- Closes the service opening on top of a spraying drone and shields the electronics from spray and sun.
- Datum: centre of the flat top deck, z up.
- Opening: a hexagon, 156 mm across flats, with flats facing 30°, 90° and so on.
- Fixing points: six M3 threaded posts under the deck, at radius 101 mm, at 30°, 90°, 150°, 210°, 270° and 330°.
- Equipment rises through the opening: a satellite antenna, 36 mm across, at the centre to z 15; a radio receiver, 46 x 26 mm, centred 46 mm toward the tail, to z 9. Both must work through the cover.
- Screw heads on the deck leave a free circle of radius 128 mm.
- Load: rotor wash and handling only.
- 150 a year.

Radio signals must pass, so metal is out. ASA stands sunlight better than ABS. One part a frame, 150 a year, suits vacuum forming over a single raised tool.

The sheet starts at 2 mm and draws to about 1.9 mm in the dome and 1.55 mm at the flange. The dome is 25 mm high, which leaves 23 mm inside and 8 mm over the antenna. A flat top, six sloping main facets and narrower ones at the corners stiffen the thin sheet. The skirt leans 1 mm in its 9 mm height, about 6°, so the part lifts off the tool.

The flange is 216 mm across the sides that face the posts. That carries it past the posts at radius 101 and keeps it inside the free circle. Six 3.4 mm holes take the M3 screws. The flange lies directly on the deck without a seal, so the cover sheds spray but isn't proof against a hose.

The part in CadQuery (millimetres):

```python
"""Cover."""

import math
import cadquery as cq

M3_CLEAR = 3.4
COVER_POST_R = 101
COVER_T, COVER_RIM, COVER_H, SKIRT_H = 1.9, 1.55, 25, 9  # dome and flange as they draw from 2 mm sheet
COVER_FLANGE, COVER_SKIRT, COVER_TOP = (108, 104), (93, 99), (68, 86)  # centre to the long sides, centre to the corner facets
SKIRT_LEAN, COVER_EDGE, COVER_CORNER = 1, 3, 20


def across_corners(flat):
    """The diameter over the corners of a hexagon, from its centre to a flat."""
    return 2 * flat / math.cos(math.radians(30))


def hexagon(flat, nose, corner, base, height):
    """A hexagonal prism with its corners at 0°, 60° and so on, cut off at nose."""
    noses = (
        cq.Workplane("XY", origin=(0, 0, base))
        .polygon(6, across_corners(nose))
        .extrude(height)
        .rotate((0, 0, 0), (0, 0, 1), 30)
    )
    return (
        cq.Workplane("XY", origin=(0, 0, base))
        .polygon(6, across_corners(flat))
        .extrude(height)
        .intersect(noses)
        .edges("|Z")
        .fillet(corner)
    )


def cover_dome(inset, base):
    """The faceted dome on a slab that ends at z = base; inset 0 is its outside."""
    long_sides, corner_facets = [
        cq.Workplane("XY", origin=(0, 0, -SKIRT_H))
        .polygon(6, across_corners(skirt + SKIRT_LEAN - inset))
        .extrude(SKIRT_H + COVER_H - inset, taper=math.degrees(math.atan(SKIRT_LEAN / SKIRT_H)))
        .rotate((0, 0, 0), (0, 0, 1), turn)
        for turn, skirt in zip((0, 30), COVER_SKIRT)
    ]
    dome = long_sides.intersect(corner_facets)

    low, high = -2 * SKIRT_H, 2 * SKIRT_H + COVER_H / 2
    for turn, skirt, top in zip((0, 30), COVER_SKIRT, COVER_TOP):
        lean = (skirt - SKIRT_LEAN - top) / (COVER_H - SKIRT_H)
        r_low, r_high = [
            top + lean * (COVER_H - z) - inset * math.hypot(1, lean) for z in (low, high)
        ]
        slopes = (
            cq.Workplane("XY", origin=(0, 0, low))
            .polygon(6, across_corners(r_low))
            .workplane(offset=high - low)
            .polygon(6, across_corners(r_high))
            .loft()
            .rotate((0, 0, 0), (0, 0, 1), turn)
        )
        dome = dome.intersect(slopes)

    slab = cq.Workplane("XY", origin=(0, 0, base - SKIRT_H)).box(
        3 * COVER_FLANGE[0], 3 * COVER_FLANGE[0], 2 * SKIRT_H
    )
    return (
        dome.union(slab)
        .edges()
        .filter(lambda e: e.Center().z > base + 1)
        .fillet(COVER_EDGE + COVER_T - inset)
        .edges()
        .filter(lambda e: abs(e.Center().z - base) < 0.01 and e.Center().Length < COVER_FLANGE[0] + 10)
        .fillet(1 + inset)
    )


posts = (
    cq.Workplane("XY", origin=(0, 0, -COVER_H))
    .polarArray(COVER_POST_R, 30, 360, 6)
    .circle(M3_CLEAR / 2)
    .extrude(3 * COVER_H)
)

result = (
    cover_dome(0, COVER_RIM)
    .cut(cover_dome(COVER_T, 0))
    .intersect(hexagon(*COVER_FLANGE, COVER_CORNER, -COVER_H, 3 * COVER_H))
    .cut(posts)
)
```
